Background: a wheel arm on a mobile robot swings a few degrees on this pin, which is held at one end only.

Requirements, measured from the hardened washer on which the pin is tightened:
- Outward: the arm's eye is 20 mm wide, with two bushes of 20 mm bore whose flanges are 1.5 mm thick. The eye needs 0.4 mm of end play and must be kept from sliding off.
- Inward: a steel boss with a 16 mm bore to 25 mm, then an M12 thread to 45 mm.
- The washer is 16.1 x 29 mm.
- Load: 2 kN across the pin at the middle of the eye.
- Tightening: 50 N m, about 21 kN, from the outside with a hexagon key.
- The bushes run dry, so the surface must be hard and smooth.
- Make 100 a year.

A one-sided pin has to be clamped, or it works loose. So it gets a shoulder: a 20 mm journal outside, a 16 mm seat inside and an M12 thread at the end.

The journal is 23.4 mm long: 20 for the eye, 3 for the flanges and 0.4 of play. A 30 mm head keeps the eye on. The seat runs 24 mm into the boss and takes the side load, so the thread only pulls.

Clamping sets the material. The relief beside the thread is 9.4 mm across, or 69 mm², and 21 kN gives 300 MPa there. Mild steel would yield; hardened 42CrMo4 doesn't. Bending is mild: 2 kN × 11.7 mm on the 15.4 mm undercut gives about 66 MPa.

The pin is turned, its 10 mm hexagon socket broached, then hardened and ground. Undercuts beside shoulder and head let the grinding wheel run out.

The model, in build123d:

```python
"""Rocker pin. z = 0 is the underside of the head and +z points outward; the washer's face is at z = -23.4."""

from build123d import *

LEAD_IN = 0.5
ROCKER_T = 20
PIN_D, PIN_PLAY, PIN_HEAD, PIN_SOCKET = 20, 0.03, (30, 8), (10, 6, 10.1, 8)
SEAT_D, SEAT_PLAY, PIN_SEAT, PIN_THREAD, PIN_REACH = 16, 0.02, 24, 12, 44  # beyond the journal's shoulder
PIN_RELIEF = (9.4, 3.5)
PIN_UNDERCUT = (0.6, 1)
PIN_LEAD_IN = 0.3
BUSH_FLANGE = 1.5
END_PLAY = 0.2
X, Y, Z = Vector(1, 0, 0), Vector(0, 1, 0), Vector(0, 0, 1)
DOWN = (Align.CENTER, Align.CENTER, Align.MAX)


def at(x=0, y=0, z=0, up=Z, along=None):
    """A place whose own z points along up."""
    return Location(Plane((x, y, z), x_dir=along or (Y if abs(up.X) > 0.9 else X), z_dir=up))


def hole(places, d, deep, lead=0):
    """Holes that run down from each place, with a chamfer at the mouth."""
    with Locations(*places):
        Cylinder(d / 2, deep, align=DOWN, mode=Mode.SUBTRACT)
        if lead:
            Cone(d / 2, d / 2 + lead, lead, align=DOWN, mode=Mode.SUBTRACT)


def outline(points, plane=Plane.XY):
    """A polygon whose corners are (u, v) or (u, v, radius)."""
    with BuildSketch(plane) as shape:
        with BuildLine():
            Polyline([p[:2] for p in points], close=True)
        make_face()
        for u, v, *radius in points:
            if radius:
                fillet(shape.vertices().sort_by_distance((u, v, 0))[0], radius[0])
    return shape.sketch


def section(points):
    """Half the section of a turned piece, as (diameter, z)."""
    return outline([(d / 2, z) for d, z in points], Plane.XZ)


def pin_journal(eye):
    """The journal's shoulder is drawn against the shoulder washer, and leaves the bushed eye its end play."""
    return eye + 2 * (BUSH_FLANGE + END_PLAY)


def pin_outside(eye):
    d, seat, shoulder, c = PIN_D - PIN_PLAY, SEAT_D - SEAT_PLAY, -pin_journal(eye), LEAD_IN
    (head, high), (neck, wide), (under, run_out) = PIN_HEAD, PIN_RELIEF, PIN_UNDERCUT
    tip, step = shoulder - PIN_REACH, shoulder - PIN_SEAT
    return [(PIN_THREAD - 2, tip), (PIN_THREAD, tip + 1), (PIN_THREAD, step - wide), (neck, step - wide), (neck, step), (seat - 2 * c, step), (seat, step + c),
            (seat, shoulder - run_out), (seat - under, shoulder - run_out), (seat - under, shoulder), (d - 2 * PIN_LEAD_IN, shoulder), (d, shoulder + PIN_LEAD_IN),
            (d, -run_out), (d - under, -run_out), (d - under, 0), (head - 2 * c, 0), (head, c), (head, high - 1), (head - 2, high)]


eye = ROCKER_T

flats, deep, pilot, pilot_deep = PIN_SOCKET
with BuildPart() as pin:
    revolve(section([(0, pin_outside(eye)[0][1]), *pin_outside(eye), (0, PIN_HEAD[1])]), Axis.Z)
    hole([at(z=PIN_HEAD[1])], pilot, pilot_deep)
    with BuildSketch(Plane.XY.offset(PIN_HEAD[1])):
        RegularPolygon(flats / 2, 6, major_radius=False)
    extrude(amount=-deep, mode=Mode.SUBTRACT)

result = pin.part
```
